A carriage's track rollers must be pressed gently on a guide shaft although the rail varies by 0.3 mm across, and this part carries one roller and sets it. It stands in an 8 mm bore through a flange 12.4 mm thick. The bore's top, 10 mm wide for the first 2.05 mm, is shut by a plate; only the lower end and a 4 mm threaded hole from the side, 8.5 mm below the plate, can be reached. The roller has a 6 mm bore, is 24 mm across and 11 mm wide, and its middle lies 18.5 mm below the plate. The next roller is 25 mm away and a wall 13 mm from the axis. The roller brings 100 N along the axis, 14 mm off it, and a side push of 145 N. We use 2,400 a year.

The roller's journal is turned 0.45 mm off the shank's centre. That covers the 0.3 mm with some left for preload. Two neighbours turned toward each other close their 1 mm gap by 0.9 mm and still clear, and the wall keeps 0.55 mm.

At the journal's root the load gives 100 × 14 + 145 × 5.5 = 2,200 N mm, or 105 MPa on 5.98 mm, so plain C45 is enough. The shank is 13 mm long and ends 0.6 mm below the flange, which keeps the roller's outer ring off it. A 9.6 mm head, shut in under the plate, stops the pin dropping out.

The journal ends in 5 mm of M6 thread for a thin nut. A 2.5 mm hexagon socket in the tip turns the pin from below, and a notch beside it shows which way the throw points. The set screw bears in a groove 7.4 mm in diameter, so any burr it raises cannot jam the pin in its bore.

CAD program (CadQuery, mm):

```python
"""Eccentric pin, head up. The shank stands on z = 0, which lies 13 mm below the plate, and the journal hangs below it.

GUIDE_Z, PLATE_Z and SET_SCREW_Z are heights above the rail's underside: of the roller's middle, the plate and the set screw.
"""

import math

import cadquery as cq

EDGE = 0.5  # chamfer on outer edges and lead-ins
GUIDE_Z = 44.5
PLATE_Z = 63
ROLLER_BORE = 6
ROLLER_W = 11
PIN_D, PIN_PLAY, PIN_THROW = 8, 0.02, 0.45  # at any setting the rollers clear each other and the wall
PIN_L = PLATE_Z - GUIDE_Z - ROLLER_W / 2
PIN_HEAD_D = 9.6
PIN_HEAD_T = 2
JOURNAL_D = ROLLER_BORE - PIN_PLAY
JOURNAL_L = ROLLER_W + 3.4
PIN_SOCKET_AF, PIN_SOCKET_DEPTH, PIN_PILOT_D, PIN_PILOT_DEPTH = 2.5, 3, 2.6, 4
MARK_W, MARK_DEPTH = 1, 0.4  # a notch in an eccentric's tip points along its throw
PIN_GROOVE_D, PIN_GROOVE_W = 7.4, 4
SET_SCREW_Z = 54.5

throw = PIN_THROW

tip = cq.Plane(origin=(0, throw, -JOURNAL_L), xDir=(1, 0, 0), normal=(0, 0, -1))

shank = cq.Workplane("XY").circle((PIN_D - PIN_PLAY) / 2).extrude(PIN_L)
head = cq.Workplane("XY", origin=(0, 0, PIN_L)).circle(PIN_HEAD_D / 2).extrude(-PIN_HEAD_T)
groove = (  # groove for the set screw's tip
    cq.Workplane("XY", origin=(0, 0, SET_SCREW_Z - (PLATE_Z - PIN_L)))
    .circle(PIN_D)
    .circle(PIN_GROOVE_D / 2)
    .extrude(PIN_GROOVE_W / 2, both=True)
)
journal = (
    cq.Workplane("XY", origin=(0, throw, 0))
    .circle(JOURNAL_D / 2)
    .extrude(-JOURNAL_L)
    .faces("<Z")
    .edges()
    .chamfer(EDGE)
)
pilot = cq.Workplane(tip).circle(PIN_PILOT_D / 2).extrude(-PIN_PILOT_DEPTH)
socket = (
    cq.Workplane(tip)
    .polygon(6, PIN_SOCKET_AF / math.cos(math.radians(30)))
    .extrude(-PIN_SOCKET_DEPTH)
)
mark = cq.Workplane("XY", origin=(0, throw, -JOURNAL_L)).box(
    MARK_W, JOURNAL_D, MARK_DEPTH, centered=(True, False, False)
)

pin = shank.union(head).cut(groove).union(journal).cut(pilot).cut(socket).cut(mark)

result = pin
```
